- Left flank of a tow robot's welded frame; 200 a year, indoors, often knocked.
- x from the tail, z from the floor. Welded to its inner face: tail plate x 0–6, battery floor z 129–132, deck z 229–237, chin plate z 100–108 from x 720.
- Covers lie inside it: lid at z 362, console top z 625 from x 395, control panel rising from (822, 293), leaning back 14°.
- A brake lever at (619, 75), 85 mm inside, must be reached by hand.
- A castor pivots at x 812, 46 mm inside; it sweeps 68 mm, up to z 75.
- Isolator at (520, 340): 40 mm knob, M4 screws 48 square. Speaker at (560, 520): M4 screws 70 square.
- Fuses behind (445, 323) are changed from outside.
- Battery guides: M5 at x 71 and 267, z 170. Covers: M6 at (344, 326) and (740, 562).
- A snap-in plug closes a 25 mm service hole at (378, 151).

The plate is frame, skin and fender at once, so I make it one flat piece of 4 mm S235, laser-cut. Four millimetres also gives an M4 thread 5.7 turns, so speaker and fuse cover screw straight into it.

The outline follows the covers and stands about 7 mm proud of the sloping panel, so that knocks land on the plate's edge. An arch, 262 mm wide at the foot and 170 at its top at z 148, lets fingers in to the brake lever, which lies just behind its slanted edge. The castor's sweep crosses the plate over ±50 mm. A notch of ±70 mm up to z 86 leaves it 20 mm at each side and 11 above.

The isolator's knob gets a 44 mm hole. The fuses get a 72 x 110 hatch with rounded corners, and the speaker five slots of 50 x 5. Cover holes are 7.5 mm for M6, to take up welding errors.

A laser leaves sharp edges, and hands meet them at the arch, at the fuse hatch, in the isolator's hole and on the outline that stands proud of the panel. So both faces' edges have a chamfer of 0.3 mm all round the outline, the hatch and the isolator's hole, made before the plate is painted.

CAD program (build123d, mm):

```python
"""Left side, drawn flat: x from the tail, y up from the floor (the brief's z), z from the outer face inward."""

import math
from build123d import *

HEIGHT = 625
SILL = 28
SIDE_T = 4
LID_Z, CONSOLE_X = 362, 395  # top of the battery lid, back of the console
SWIVEL_X = 500
ARCH_Z, ARCH_FOOT, ARCH_CROWN = 148, 131, 85  # the arch through which the brake lever is reached: height, half widths
CASTOR_X = 812
NOTCH_Z, NOTCH_HALF = 86, 70  # the notch that a castor swings through
CHIN_Z = 100
CHIN_T = 8
CHIN_TOP = CHIN_Z + CHIN_T
SIDE_OUTLINE = [  # x, z, corner radius
    (0, SILL, 4), (SWIVEL_X - ARCH_FOOT, SILL, 8), (SWIVEL_X - ARCH_CROWN, ARCH_Z, 15), (SWIVEL_X + ARCH_CROWN, ARCH_Z, 15), (SWIVEL_X + ARCH_FOOT, SILL, 8),
    (CASTOR_X - NOTCH_HALF, SILL, 4), (CASTOR_X - NOTCH_HALF, NOTCH_Z, 12), (CASTOR_X + NOTCH_HALF, NOTCH_Z, 12), (CASTOR_X + NOTCH_HALF, SILL, 4),
    (917, SILL, 4), (917, CHIN_TOP, 4), (886, CHIN_TOP, 6), (909, 172, 20), (927, 282, 8), (828, 297, 8), (746, HEIGHT, 24),
    (CONSOLE_X, HEIGHT, 4), (CONSOLE_X, LID_Z, 3), (0, LID_Z, 4),
]
PLUG_AT, PLUG_HOLE = (378, 151), 25  # service hole in each side
KNEE = Vector(822, 0, 293)  # where the fascia's slope meets its shelf
LEAN = 14
FASCIA_SCREW = (281, 14)
LID_SIDE_SCREW = (344, 326)
HATCH_AT = (445, 323)
HATCH = (72, 110)
FUSE_COVER_SCREWS = (56, 126)
BATTERY_X = 169
SPACER_SCREWS = 196
SPACER_Z = 170
ISOLATOR_AT = (520, 340)
ISOLATOR_SCREWS = 48
ISOLATOR_HOLE = 44
SPEAKER_AT, SPEAKER_SCREWS = (560, 520), 70
CLEAR = {3: 3.4, 4: 4.5, 5: 5.5, 6: 6.6, 8: 9, 10: 11, 12: 13.5}
LOOSE = {4: 5.5, 6: 7.5}  # holes that take up the tolerance of the welded frame
EDGE_BREAK = 0.3  # chamfer on the laser-cut edges that a hand meets
UP = (0, 0, 1)
LEFT = (0, 1, 0)


def sin(degrees):
    return math.sin(math.radians(degrees))


def cos(degrees):
    return math.cos(math.radians(degrees))


SLOPE = Plane((0, 0, 0), x_dir=LEFT, z_dir=(cos(LEAN), 0, sin(LEAN)))
FASCIA_SCREW_AT = KNEE + SLOPE.from_local_coords((0, FASCIA_SCREW[0], -FASCIA_SCREW[1]))


def grid(dx, dy, at=(0, 0)):
    """The corners of a rectangle; a side of 0 gives a pair."""
    return [(at[0] + x, at[1] + y) for x in sorted({-dx / 2, dx / 2}) for y in sorted({-dy / 2, dy / 2})]


def outline(corners):
    """A polygon of (x, y) or (x, y, corner radius)."""
    with BuildSketch() as sketch:
        with BuildLine():
            Polyline([c[:2] for c in corners], close=True)
        make_face()
        for c in corners:
            if len(c) > 2:
                fillet(sketch.vertices().sort_by_distance((*c[:2], 0))[0], c[2])
    return sketch.sketch


def discs(*groups):
    """Round holes in groups of (diameter, places)."""
    with BuildSketch() as sketch:
        for d, places in groups:
            with Locations(*places):
                Circle(d / 2)
    return sketch.sketch


SIDE_GUIDE_HOLES, SIDE_COVER_HOLES = grid(SPACER_SCREWS, 0, (BATTERY_X, SPACER_Z)), [LID_SIDE_SCREW, (FASCIA_SCREW_AT.X, FASCIA_SCREW_AT.Z)]


def side_holes():
    """The holes that both side plates have."""
    return discs((CLEAR[5], SIDE_GUIDE_HOLES), (LOOSE[6], SIDE_COVER_HOLES), (PLUG_HOLE, [PLUG_AT]))


FUSE_COVER_HOLES = grid(*FUSE_COVER_SCREWS, HATCH_AT)

with BuildPart() as side:
    extrude(outline(SIDE_OUTLINE), SIDE_T, dir=UP)
    with BuildSketch():  # fuse hatch and the hole for the isolator's knob
        with Locations(HATCH_AT):
            RectangleRounded(*HATCH, 8)
        with Locations(ISOLATOR_AT):
            Circle(ISOLATOR_HOLE / 2)
    extrude(amount=SIDE_T, mode=Mode.SUBTRACT)
    chamfer(side.edges().group_by(Axis.Z)[0] + side.edges().group_by(Axis.Z)[-1], EDGE_BREAK)  # both faces; the holes cut after this stay plain
    extrude(side_holes(), SIDE_T, mode=Mode.SUBTRACT)
    extrude(discs((CLEAR[4], grid(ISOLATOR_SCREWS, ISOLATOR_SCREWS, ISOLATOR_AT))), SIDE_T, mode=Mode.SUBTRACT)  # isolator's screws
    extrude(discs((4, grid(SPEAKER_SCREWS, SPEAKER_SCREWS, SPEAKER_AT) + FUSE_COVER_HOLES)), SIDE_T, mode=Mode.SUBTRACT)
    with BuildSketch():  # sound slots
        with Locations(SPEAKER_AT):
            with GridLocations(0, 11, 1, 5):
                SlotOverall(50, 5)
    extrude(amount=SIDE_T, mode=Mode.SUBTRACT)

result = side.part
```
